Between a linear axis's load table and its two guide runners sits this part, 1,500 a year, which also ends the travel against the end caps at 650 N. From the mounting face and the table's middle, the runners are 32 mm wide with tops at z 22, centres at y ±80.5 and M3 holes at ±12.5, ±10 about each; the table rests at z 39 with M3 screws at x ±10.5, y ±75 and ±86 and 3 mm dowels at (−10, ±62), and sends grease down at (10, ±55.5) to blocks held by M3 screws at x ±13.2, y ±51.6. A 12 mm screw runs through at z 28.5, its nut and holder fill 28 mm of width from y −21 to 48, and the caps' faces are 331 mm apart, flat outside a 14 mm radius round the screw, for 109 mm of travel. The part runs inside a profile whose walls are 39.4 mm apart at z 18 to 25 and close in from 42 mm at z 38 to 32.6 mm at z 42.

Travel and cap distance fix the length over the stops: 331 − 109 = 222 mm. Two fingers at each end, 16 mm long and about 4 × 4 mm, meet the cap beside the bearing. If one alone takes 650 N, its 14 mm² see 46 MPa.

The blank is a 6063-T6 extrusion with the screw's 14 mm wide tunnel, then milled in two set-ups. Both runner seats are cut in one set-up, so they lie in one plane, and the runners are set against the left one of two lips 2.5 mm deep.

A window 99 × 29 mm clears the nut. The cheeks beside it are 4 mm thick, or 2.4 mm where a flute lightens them, and the table above shares the bending.

One dowel has a reamed hole. The other has a slot 3.03 × 4 mm along the axis, so their distance can vary. The table's screws thread in below the runner screws' counterbores, which come within 0.4 mm of them.

The model, in FreeCAD:

```python
"""Carriage. Carries both runners on one milled seat, with a window for the nut and stop fingers at its ends. Origin: on the axis's mounting face, under the carriage's middle."""

import math
import FreeCAD as App
import Part
from FreeCAD import Vector

SCREW_Z = 28.5
PITCH = {3: 0.5, 4: 0.7, 5: 0.8, 6: 1, 8: 1.25}
CLEARANCE = {3: 3.4, 4: 4.5}
DRILL_POINT = 118
LEAD_IN = 0.3
DOWEL_D = 3
DOWEL_DEPTH = 4.5
DOWEL_PILOT_D = 2.8
DOWEL_DRILL_DEPTH = 5.5
BUFFER_Z = 47.8
RAIL_Z = 6
RUNNER_W = 32
RUNNER_BODY_L = 27
RUNNER_END_L = 8
RUNNER_TOP = RAIL_Z + 16
RUNNER_Y = 80.5
RUNNER_HOLES = [(x, y) for y in (-10, 10) for x in (-12.5, 12.5)]
RUNNER_SCREWS = [(x, end * RUNNER_Y + y) for end in (-1, 1) for x, y in RUNNER_HOLES]
RUNNER_L = RUNNER_BODY_L + 2 * RUNNER_END_L
SLIDE_L = 206
NECK_BOTTOM = 39
SLIDE_SCREWS = [(x, end * RUNNER_Y + y) for end in (-1, 1) for y in (-5.5, 5.5) for x in (-10.5, 10.5)]  # into the carriage, right over the runners
SLIDE_DOWELS = [(-10, -62), (-10, 62)]  # the near one places the slide on the carriage, the far one only keeps it from turning
CARRIAGE_L, CARRIAGE_W, CARRIAGE_R, TUNNEL_W = 190, 37, 2, 14
FLUTE_Z, FLUTE_H, FLUTE_DEPTH = 29.2, 10.4, 1.6  # lightens each side where it bears least
SOLE_LIP, RUNNER_SEAT_W = 2.5, 32.1  # two lips take the runners' side load
WINDOW_L, WINDOW_W, WINDOW_R = 99, 29, 3.2
FINGER_Z, FINGER_R = 35, 8.5  # two stop fingers at each end, in line with the cheeks, meet the cap beside its bearing
RUNNER_SINK_D, RUNNER_SCREW_Z = 5.8, 35.6
SLIDE_THREAD, THREAD_RELIEF_D = 12.3, 3.2  # the slide screws' threads start below the runner screws' heads
DOWEL_SLOT_W, DOWEL_SLOT_L = DOWEL_D + 0.03, 4  # for the slide's far dowel, in line with the near one, so that their distance is free; width +-0.02
GREASE_D = 2.5
FEED_X = 10
FEED_Y = 55.5
RUNNER_FEEDS = [(FEED_X, end * FEED_Y) for end in (-1, 1)]
SEAL_BORE = 3
SEAL_CORD = 1.5
SEAL_FITTED = 1.1
SEAL_D = SEAL_BORE + 2 * SEAL_CORD
BLOCK_Y = RUNNER_Y - RUNNER_L / 2
BLOCK_SCREWS = [(x, -7.4) for x in (-13.2, 13.2)]
BLOCK_THREAD = 6.8
COVER_FACE_R = 34
COVER_MID_Z = 54.5
CLIP_OUT = 7.5
BUFFER_H = 2.3
BUFFER_GIVE = 1.1  # the buffers are squeezed to about half their height; then the carriage's fingers take the thrust off the plastic covers
REACH = round(SLIDE_L / 2 + CLIP_OUT - COVER_FACE_R + math.sqrt(COVER_FACE_R**2 - (COVER_MID_Z - BUFFER_Z) ** 2) + BUFFER_H - BUFFER_GIVE, 1)  # from the slide's middle to the fingers' tips


def both_sides(half):
    """Corners (x, z, radius) of a symmetric outline, from those of its right half."""
    return half + [(-x, z, r) for x, z, r in reversed(half)]


def rounded(corners):
    """A face bounded by corners (u, v, radius)."""
    points = [Vector(u, v, 0) for u, v, r in corners]
    bends = []
    for i, corner in enumerate(points):
        r = corners[i][2]
        if not r:
            bends.append((corner,))
            continue
        before = (points[i - 1] - corner).normalize()
        after = (points[(i + 1) % len(points)] - corner).normalize()
        half = before.getAngle(after) / 2
        setback = r / math.tan(half)
        middle = corner + (before + after).normalize() * (r / math.sin(half) - r)
        bends.append((corner + before * setback, middle, corner + after * setback))
    edges = []
    for i, bend in enumerate(bends):
        edges.append(Part.LineSegment(bends[i - 1][-1], bend[0]).toShape())
        if len(bend) == 3:
            edges.append(Part.Arc(*bend).toShape())
    return Part.Face(Part.Wire(edges))


def rounded_block(width, length, radius, height):
    """A block on z = 0, centred on the z axis, with rounded upright edges."""
    x, y = width / 2, length / 2
    face = rounded([(x, -y, radius), (x, y, radius), (-x, y, radius), (-x, -y, radius)])
    return face.extrude(Vector(0, 0, height))


def turned(*corners):
    """The solid that corners (radius, z) sweep about the z axis."""
    points = [Vector(r, 0, z) for r, z in corners]
    face = Part.Face(Part.makePolygon(points + points[:1]))
    return face.revolve(Vector(0, 0, 0), Vector(0, 0, 1), 360)


def point_of(d):
    return d / 2 / math.tan(math.radians(DRILL_POINT / 2))


def pilot_depth(size, thread):
    """How deep a blind hole is drilled for a thread of that length."""
    return round(thread + 1.5 * PITCH[size] + 0.15, 1)


def drilled(d, depth):
    """A blind hole below z = 0 that ends in the drill's point."""
    return turned((0, 0), (d / 2, 0), (d / 2, -depth), (0, -depth - point_of(d)))


def tapped(size, thread):
    """A blind metric thread below z = 0."""
    core, depth = size - PITCH[size], pilot_depth(size, thread)
    return turned((0, 0), (size / 2, 0), (size / 2, -thread), (core / 2, -thread), (core / 2, -depth), (0, -depth - point_of(core)))


def counterbored(d, sink_d, sink, depth):
    """A hole below z = 0 with a wider mouth."""
    return turned((0, 0), (sink_d / 2, 0), (sink_d / 2, -sink), (d / 2, -sink), (d / 2, -depth), (0, -depth))


def dowel_hole():
    """A reamed blind hole below z = 0."""
    r, pilot = DOWEL_D / 2, DOWEL_PILOT_D / 2
    return turned((0, 0), (r + LEAD_IN, 0), (r, -LEAD_IN), (r, -DOWEL_DEPTH), (pilot, -DOWEL_DEPTH), (pilot, -DOWEL_DRILL_DEPTH), (0, -DOWEL_DRILL_DEPTH - point_of(DOWEL_PILOT_D)))


def slot_outline(length, width, z):
    """A slot's outline along y at height z."""
    r, y = width / 2, (length - width) / 2
    a, b, c, d = Vector(r, -y, z), Vector(r, y, z), Vector(-r, y, z), Vector(-r, -y, z)
    return Part.Wire([
        Part.LineSegment(a, b).toShape(),
        Part.Arc(b, Vector(0, y + r, z), c).toShape(),
        Part.LineSegment(c, d).toShape(),
        Part.Arc(d, Vector(0, -y - r, z), a).toShape(),
    ])


def dowel_slot(length, width):
    """A blind slot along y below z = 0, with its lead-in, milled out from a dowel's pilot hole."""
    pilot = drilled(DOWEL_PILOT_D, DOWEL_DRILL_DEPTH)
    outline = slot_outline(length, width, -LEAD_IN)
    mouth = slot_outline(length + 2 * LEAD_IN, width + 2 * LEAD_IN, 0)
    milled = Part.Face(outline).extrude(Vector(0, 0, LEAD_IN - DOWEL_DEPTH))
    lead_in = Part.makeLoft([outline, mouth], True, True)
    return milled.fuse(lead_in).fuse(pilot)


def carriage_corners():
    """The carriage's extruded outline."""
    side, lip, sole = CARRIAGE_W / 2, RUNNER_W / 2, RUNNER_TOP - SOLE_LIP
    low, high = FLUTE_Z - FLUTE_H / 2, FLUTE_Z + FLUTE_H / 2
    return both_sides([
        (TUNNEL_W / 2, SCREW_Z + TUNNEL_W / 2, TUNNEL_W / 2 - 0.5), (TUNNEL_W / 2, RUNNER_TOP, 0), (lip, RUNNER_TOP, 0), (lip, sole, 0), (side, sole, 0.5),
        (side, low, 1), (side - FLUTE_DEPTH, low + FLUTE_DEPTH, 2), (side - FLUTE_DEPTH, high - FLUTE_DEPTH, 2), (side, high, 1),
        (side, NECK_BOTTOM - CARRIAGE_R, 1), (side - CARRIAGE_R, NECK_BOTTOM, 0),
    ])


BLOCK_HOLES = [(x, end * (BLOCK_Y + y)) for end in (-1, 1) for x, y in BLOCK_SCREWS]

section = rounded(carriage_corners()).rotated(Vector(0, 0, 0), Vector(1, 0, 0), 90).translated(Vector(0, -REACH, 0))
finger = REACH - CARRIAGE_L / 2
slide_hole = tapped(3, SLIDE_THREAD).fuse(drilled(THREAD_RELIEF_D, NECK_BOTTOM - RUNNER_SCREW_Z))
block_hole = tapped(3, BLOCK_THREAD).rotated(Vector(0, 0, 0), Vector(1, 0, 0), 180)
dowel, slot = dowel_hole(), dowel_slot(DOWEL_SLOT_L, DOWEL_SLOT_W)
runner_hole = counterbored(CLEARANCE[3], RUNNER_SINK_D, NECK_BOTTOM - RUNNER_SCREW_Z, NECK_BOTTOM - RUNNER_TOP)
feed = counterbored(GREASE_D, SEAL_D, SEAL_FITTED, NECK_BOTTOM - RUNNER_TOP)

part = section.extrude(Vector(0, 2 * REACH, 0))
for end in (-1, 1):
    # both ends are cut back under the fingers
    part = part.cut(Part.makeBox(2 * CARRIAGE_W, 2 * finger, FINGER_Z, Vector(-CARRIAGE_W, end * REACH - finger, 0)))
    # and between them
    gap = rounded_block(WINDOW_W, 2 * finger, FINGER_R, NECK_BOTTOM - FINGER_Z)
    part = part.cut(gap.translated(Vector(0, end * REACH, FINGER_Z)))
# the runners lie against the left lip
part = part.cut(Part.makeBox(RUNNER_SEAT_W, CARRIAGE_L, SOLE_LIP, Vector(-RUNNER_W / 2, -CARRIAGE_L / 2, RUNNER_TOP - SOLE_LIP)))
window = rounded_block(WINDOW_W, WINDOW_L, WINDOW_R, NECK_BOTTOM - RUNNER_TOP)
part = part.cut(window.translated(Vector(0, 0, RUNNER_TOP)))

for hole, places, z in [
    (runner_hole, RUNNER_SCREWS, NECK_BOTTOM),
    (feed, RUNNER_FEEDS, NECK_BOTTOM),
    (slide_hole, SLIDE_SCREWS, NECK_BOTTOM),
    (dowel, SLIDE_DOWELS[:1], NECK_BOTTOM),
    (slot, SLIDE_DOWELS[1:], NECK_BOTTOM),
    (block_hole, BLOCK_HOLES, RUNNER_TOP),
]:
    for x, y in places:
        part = part.cut(hole.translated(Vector(x, y, z)))

result = part.removeSplitter()
Part.show(result)
```
